A transfer switch's contact wheel, thrown open by springs, must stop at off. This part slides into its tooth's path and brakes it on one of two absorbers. Positions are from the post, x from the side plate.

- Post: 12 mm brass sleeve. Slide 6.5 mm, turn 27° each way.
- Wheel: axis 60 mm away, rearward and 18° up; x 7.5 to 15.5 mm. Tooth 10 mm wide, tip at 42 mm radius.
- Cam beside the wheel, on the same axis: x 15.8 to 23.8 mm, radius 37.5 mm.
- Absorbers: 9 mm buttons at x 25, 19 mm before and behind, 4 mm below; 10 mm stroke. About 10 J.
- Final stop, both ways: 10 mm post, 9 mm behind, 21.5 mm above.
- Pushed in by an 8 mm rod, 7 mm before, 15.4 mm below, tip at x 0.5; pushed out by a sprung ring at x 22.5.
- Sensor: 8 mm, flush with the plate, 18 mm behind, 6 mm above, range 1.5 mm; detects "out and centred".
- 3,000 a year.

Two flanges on an 18 mm hub do the separate jobs. When the catch is out, the wheel's tooth passes through the 11 mm groove between them, 1 mm from the nose flange. Slid in by 6.5 mm, the nose overlaps the tooth by 5.5 mm.

The other flange has a heel over each absorber. Its 8 mm radius is centred 4 mm above the post's axis, so contact stays within 0.5 mm of the button's centre, fore and aft; sideways the heel's middle is 1.5 mm off it. At 27° it has used 9 of the 10 mm stroke. Nose and lug then land on the fixed post, one for each direction.

Spread over 9 mm, 10 J means 1.1 kN on a heel, or 21 N m. At the root of the 8 x 6 mm nose that gives at most 21,000 x 19/28 / 64 = 220 MPa on average; peaks are higher. I therefore use 42CrMo4 hardened to 48 HRC.

It is turned as one spool and the flanges are milled, so the blow crosses no joint. A tail on the nose flange takes the rod, and the 8 mm nose covers the sensor.

The model, in build123d:

```python
"""Off catch, slid out. The origin is on its post's axis, but the side plate's face is at x = 100.5; -y is forward, z up.
One way its nose lands on the fixed post, the other way its lug."""

import math
from build123d import *

PLATE_T = 3
PLAY = 0.2
AXIS_D = 64
AXIS_Z = 135
SIDE_PLATE_X = 97.5
LEFT_PLATE_X = 172.5
CAGE_X = (SIDE_PLATE_X + PLATE_T, LEFT_PLATE_X)
MODULE = 2
HAND_TEETH = 16
SECTOR_TEETH = 44
STAR_X = 108
GUIDE_OFFSET = 48
GUIDE_UP = 3
HANDLE_ANGLE = -18
CATCH_NOSE = (8, 22.5, 28, 3)
DOG_CROWN = 12
CATCH_X, NOSE_PLATE_X, HEEL_T, CATCH_HUB, CATCH_SLEEVE = (CAGE_X[0], 123), (101, STAR_X - 1), 5, 18, (12, 10.2)
CATCH_BORE, CATCH_BLEND = CATCH_SLEEVE[0] + PLAY / 2, 6.5
HEEL, HEEL_R, HEEL_END, LUG_R = (19, 4), 8, 22.7, 24  # a heel's centre, from the post
STOP_R = 17
STOP_ROD = 8
SIDE = Plane((0, 0, 0), x_dir=(0, -1, 0), z_dir=(-1, 0, 0))
ADD, CUT = Mode.ADD, Mode.SUBTRACT


def polar(r, angle, about=(0, 0)):
    return about[0] + r * math.cos(math.radians(angle)), about[1] + r * math.sin(math.radians(angle))


def span(middle, width):
    return middle - width / 2, middle + width / 2


def rect(u, v, r=0):
    """A rectangle between the ends u and v, with corners of radius r."""
    with BuildSketch() as sketch:
        with Locations((sum(u) / 2, sum(v) / 2)):
            Rectangle(abs(u[1] - u[0]), abs(v[1] - v[0]))
        if r:
            fillet(sketch.vertices(), r)
    return sketch.sketch


def discs(dia, *centres):
    with BuildSketch() as sketch:
        with Locations(*(centres or [(0, 0)])):
            Circle(dia / 2)
    return sketch.sketch


def outline(*corners):
    """A polygon; a third number rounds its corner."""
    area = sum(a[0] * b[1] - a[1] * b[0] for a, b in zip(corners, corners[1:] + corners[:1]))
    with BuildSketch() as sketch:
        Polygon(*[c[:2] for c in (corners if area > 0 else corners[::-1])], align=None)
        for u, v, r in (c for c in corners if len(c) == 3):
            fillet(sketch.vertices().sort_by_distance((u, v, 0))[0], r)
    return sketch.sketch


def slot(a, b, width):
    with BuildSketch() as sketch:
        SlotCenterPoint(((a[0] + b[0]) / 2, (a[1] + b[1]) / 2), b, width)
    return sketch.sketch


def prism(plane, sketch, start, end, mode, draft):
    """Extrudes a sketch, or a list of them, between two offsets of the plane. With draft it narrows toward the end."""
    first, way, solids = plane.offset(start), plane.z_dir * (end - start), []
    for face in (f for one in (sketch if isinstance(sketch, list) else [sketch]) for f in one.faces()):
        solid = Solid.extrude(first * face, way)
        sides = [f for f in solid.faces() if abs(f.normal_at().dot(plane.z_dir)) < 0.5]
        solids.append(solid.draft(sides, Plane(first.origin, z_dir=way), draft) if draft else solid)
    add(solids, mode=mode)


def along_x(sketch, start, end, mode=ADD, draft=0):
    prism(SIDE, sketch, -start, -end, mode, draft)


AXIS = (AXIS_D, AXIS_Z)
HANDLE = polar(MODULE * (HAND_TEETH + SECTOR_TEETH) / 2, HANDLE_ANGLE, AXIS)
GUIDES = [(d, AXIS_Z + GUIDE_UP) for d in span(AXIS_D, 2 * GUIDE_OFFSET)]
POST_ANGLE = math.degrees(math.atan2(GUIDES[1][1] - HANDLE[1], GUIDES[1][0] - HANDLE[0]))


def dog(width, knee, tip, tip_width):
    """A single tooth with crowned flanks, along the sketch's first axis."""
    half = [(0, width / 2), (knee, width / 2, DOG_CROWN), (tip, tip_width / 2, 1)]
    return outline(*half, *[(u, -v, *r) for u, v, *r in half[::-1]])


def catch_plates():
    """The outlines of the off catch's two ends: the nose with the tail on which the stop rod bears, and the heels with the lug."""
    nose, tail_r, (heel_d, heel_z) = 180 + HANDLE_ANGLE, STOP_R + STOP_ROD / 2, HEEL
    lug = 2 * POST_ANGLE - nose
    root = polar(CATCH_NOSE[0] / 2, lug + 90)
    back = outline((-HEEL_END, -HEEL_R), (HEEL_END, -HEEL_R), (HEEL_END, heel_z), (*polar(LUG_R, lug), 1), (*polar(LUG_R, lug, root), 1), polar(6, lug, root), (-HEEL_END, heel_z / 2))
    arm = slot((-heel_d, heel_z), HEEL, 2 * HEEL_R) + rect(span(0, 2 * HEEL_END), (heel_z, 2 * LUG_R))
    tail = discs(2 * tail_r) & rect((-CATCH_HUB / 2, STOP_R), (-2 * tail_r, 0))
    plates = [discs(CATCH_HUB) + plate for plate in (Rot(0, 0, nose) * dog(*CATCH_NOSE) + tail, arm & back)]
    return [plate.face().fillet_2d(CATCH_BLEND, [corner for corner in plate.vertices() if corner.center().length < CATCH_HUB / 2 + 1]) for plate in plates]


nose, heels = catch_plates()
with BuildPart() as catch:
    along_x(discs(CATCH_HUB), *CATCH_X)
    along_x(nose, *NOSE_PLATE_X)
    along_x(heels, CATCH_X[1] - HEEL_T, CATCH_X[1])
    along_x(discs(CATCH_BORE), *CATCH_X, CUT)

result = catch.part
```
